A hull-cleaning robot is lifted out of the sea, full of water, by a handle on the rear wall of its shell. That wall is flat 2.5 mm ASA, and the handle's two 4.8 mm screws come through from inside, 180 mm apart, with 20 mm washers under their heads, pulling 300 N between them square to the wall. Design the piece that stiffens the wall from inside, 200 a year; taking the line between the screws as datum, the flat runs 140 mm to each side of the middle, 75 mm up, and down to a ledge that starts 24 mm below.

Each screw pulls 150 N on a wall that is only 2.5 mm thick. Bonding a second sheet behind it is the cheapest cure, since the wall is flat and the piece needs no tool. I use ASA again: it takes the same cement as the shell and swells and shrinks with it.

At 4 mm the bonded pair is 6.5 mm thick. In bending that is (6.5/2.5)² = 6.8 times as strong as the bare wall and about 18 times as stiff.

The sheet is 260 x 80 mm, so the pull spreads well past the washers toward the shell's corners. It reaches 65 mm above the screw line but only 15 mm below, which keeps it off the curve into the ledge. The corners are rounded to 14 mm. Two 5.5 mm holes clear the screws.

CAD program (FreeCAD, mm):

```python
"""Handle doubler. Bonded inside the shell's rear face, it spreads the prising of the handle's legs to the ledge and the corners"""

import FreeCAD as App
import Part
from FreeCAD import Vector

SIDES = (-1, 1)  # left, right
CLEAR = {3: 3.4, 4: 4.5, 5: 5.5}  # ISO 273 medium
HANDLE_SPAN = 180
DOUBLER_L, DOUBLER_W, DOUBLER_T, DOUBLER_BELOW, DOUBLER_CORNER = 260, 80, 4, 15, 14
HANDLE_LEGS = [(s * HANDLE_SPAN / 2, 0) for s in SIDES]

part = Part.makeBox(DOUBLER_L, DOUBLER_W, DOUBLER_T, Vector(-DOUBLER_L / 2, -DOUBLER_BELOW, 0))
corners = [e for e in part.Edges if e.BoundBox.ZLength > DOUBLER_T / 2]
part = part.makeFillet(DOUBLER_CORNER, corners)
for x, y in HANDLE_LEGS:
    part = part.cut(Part.makeCylinder(CLEAR[5] / 2, DOUBLER_T + 2, Vector(x, y, -1)))

result = part
Part.show(result)
```
